Hang an obstacle radar under the nose of a spray drone. The radar weighs 110 g and measures 70 × 27 × 93 mm; its back has four M3 threads at ±16 mm across and ±28 mm up and down, and its leads leave 14 mm above its centre. It must look 7° upward, so that it looks level when the drone flies nose-down. Above is a flat tray, with two M4 bolts 40 mm apart; from the middle between them, on the tray's underside, the centre of the radar's back lies 28 mm forward and 106 mm down. A separate stay will brace the lower two screws from behind. Rotors shake it at 45 to 65 Hz, in rain and spray. Build 500 a year.

One bend turns a flat strip into flange and back plate, so the part is laser-cut from 2 mm 5052-H32, bent once, tumbled and anodised. The bend is 7° off square and gives the radar its upward look without wedges.

The plate is 68 mm wide, just under the radar's 70 mm, for stiffness against twisting. It runs 6 mm past the lower screws. The flange reaches back under the tray and takes both M4 bolts. A 12 mm hole behind the leads' exit lets them pass straight through.

Strength is no issue: at 5 g the bend bears 5.4 N × 106 mm / 45 mm³ = 13 MPa. Stiffness alone would not do, since the radar would swing at about 40 Hz, close to the rotors' 45 Hz. That is why the stay at the lower screws matters, and why the plate needn't be thicker.

CAD program (CadQuery, mm):

```python
"""Radar bracket, drawn in the drone's axes: forward is -y, up is +z. The middle between the tray's two bolts, on the tray's underside, is at (0, -244, 403)."""

import math
import cadquery as cq

SIDES = (1, -1)
CLEAR = {3: 3.4, 4: 4.5, 5: 5.5, 6: 6.6}  # clearance holes by thread
SHEET = 2
TRAY_Z = 403
RADAR_TILT = 7
RADAR_Z = 297
RADAR_SCREW = (16, 28)
RADAR_BRACKET_W = 68
RADAR_BRACKET_Y = -258


def tan(degrees):
    return math.tan(math.radians(degrees))


RADAR_BRACKET_SCREWS = [(s * 20, -244) for s in SIDES]
# on the bracket's mid-surface: x across, y up the sheet, z backward
RADAR_AT = cq.Plane(
    origin=(0, RADAR_BRACKET_Y - (TRAY_Z - SHEET / 2 - RADAR_Z) * tan(RADAR_TILT), RADAR_Z),
    xDir=(-1, 0, 0),
    normal=(0, math.cos(math.radians(RADAR_TILT)), -math.sin(math.radians(RADAR_TILT))),
)


def behind_radar(depth, z):
    """y and z of a point so far behind the bracket's mid-surface."""
    return RADAR_AT.toWorldCoords((0, z, depth)).toTuple()[1:]


def make_radar_bracket():
    miter = SHEET / 2 * tan((90 - RADAR_TILT) / 2)
    outer = (RADAR_BRACKET_Y - miter, TRAY_Z)
    inner = (RADAR_BRACKET_Y + miter, TRAY_Z - SHEET)
    bottom = -RADAR_SCREW[1] - 6

    # the folded sheet, bent to an inner radius of its thickness
    bracket = (
        cq.Workplane("YZ", origin=(-RADAR_BRACKET_W / 2, 0, 0))
        .polyline([
            (-236, TRAY_Z),
            outer,
            behind_radar(-SHEET / 2, bottom),
            behind_radar(SHEET / 2, bottom),
            inner,
            (-236, TRAY_Z - SHEET),
        ])
        .close()
        .extrude(RADAR_BRACKET_W)
    )
    bracket = bracket.edges(cq.selectors.NearestToPointSelector((0, *outer))).fillet(2 * SHEET)
    bracket = bracket.edges(cq.selectors.NearestToPointSelector((0, *inner))).fillet(SHEET)

    # tray bolts
    bracket = (
        bracket.copyWorkplane(cq.Workplane("XY", origin=(0, 0, TRAY_Z)))
        .pushPoints(RADAR_BRACKET_SCREWS)
        .hole(CLEAR[4], SHEET)
    )

    # radar screws and the opening between them
    return (
        bracket.copyWorkplane(cq.Workplane(RADAR_AT).workplane(offset=SHEET / 2))
        .rarray(2 * RADAR_SCREW[0], 2 * RADAR_SCREW[1], 2, 2)
        .hole(CLEAR[3], SHEET)
        .pushPoints([(0, 14)])
        .hole(12, SHEET)
    )


result = make_radar_bracket()
```
